A fighting robot's wedge needs a replaceable front edge that scrapes along a steel floor and slides under other machines.

The wedge is a 4 mm steel plate sloping at 22 degrees. Work from the middle of its lower edge, on the top face; that point is 4.8 mm above the floor in use. The plate is 519.5 mm wide there, and each side spreads by 0.34 mm for every millimetre down the slope. Your part lies on top. Five M5 threads in the plate stand 12 mm up the slope from its edge, at the centre and at ±120 and ±240 mm.

Opponents must ride over it without catching. It meets debris, floor joints and spinning steel. One a year, plus whatever we wear out.

Scraping on steel rounds a soft edge, so this is 450 HB wear plate, laser-cut to shape. It is 48 mm deep: 24 mm lies on the wedge, with the screws along the middle of that overlap, and 24 mm reaches forwards to the floor.

Left square, the front would try to go about 4 mm below the floor. I grind the underside at 22 degrees over the last 11 mm, so that this face lies flat on the floor. A 0.5 mm land remains at the tip, since a true knife edge would chip.

The thickness is 5 mm because of the screws. A countersunk M5 head goes 2.9 mm deep and leaves 2.1 mm of steel to clamp, with nothing above the surface for an opponent to catch. The ends carry on the wedge's slanting sides, which makes the lip 503 mm wide at the back and 536 mm at the front.

The model, in build123d:

```python
"""Wedge lip.

Drawn from the middle of the wedge's upper edge, on its top face, 328 mm up the slope from the middle of its lower edge.
y points up the slope, and z squarely out of the top face.
"""

import math
from build123d import *

WEDGE_ANGLE = 22
WEDGE_TOP_W, WEDGE_BOTTOM_W, WEDGE_SLOPE_L = 294, 536, 352
LIP_T, LIP_L, LIP_LAND = 5, 48, 0.5
LIP_SCREWS = [(x, -316) for x in range(-240, 241, 120)]
CLEAR = {3: 3.4, 4: 4.5, 5: 5.5, 6: 6.6, 8: 9, 10: 11, 12: 13, 16: 17.5}
SINK = 2.24  # ISO 10642 head, in diameters
UNDER = (Align.CENTER, Align.CENTER, Align.MAX)


def drill(places, d, depth):
    """Flat-bottomed holes down the z axis of each place."""
    with Locations(*places):
        Cylinder(d / 2, depth, align=UNDER, mode=Mode.SUBTRACT)


def countersink(places, d, depth):
    drill(places, CLEAR[d], depth)
    with Locations(*places):
        Cone(CLEAR[d] / 2, SINK * d / 2, (SINK * d - CLEAR[d]) / 2, align=UNDER, mode=Mode.SUBTRACT)


def wedge_outline(start, end):
    half = [(WEDGE_TOP_W + (WEDGE_BOTTOM_W - WEDGE_TOP_W) * s / WEDGE_SLOPE_L) / 2 for s in (start, end)]
    return (half[0], -start), (-half[0], -start), (-half[1], -end), (half[1], -end)


LIP_BEVEL = (LIP_T - LIP_LAND) / math.tan(math.radians(WEDGE_ANGLE))

with BuildPart() as part:
    with BuildSketch():
        Polygon(*wedge_outline(WEDGE_SLOPE_L - LIP_L, WEDGE_SLOPE_L), align=None)
    extrude(amount=LIP_T)
    with BuildSketch(Plane.YZ):  # the bevel lies parallel to the floor
        Polygon((-WEDGE_SLOPE_L, 0), (LIP_BEVEL - WEDGE_SLOPE_L, 0), (-WEDGE_SLOPE_L, LIP_T - LIP_LAND), align=None)
    extrude(amount=WEDGE_BOTTOM_W, both=True, mode=Mode.SUBTRACT)
    countersink([(x, y, LIP_T) for x, y in LIP_SCREWS], 5, LIP_T)

result = part.part
```
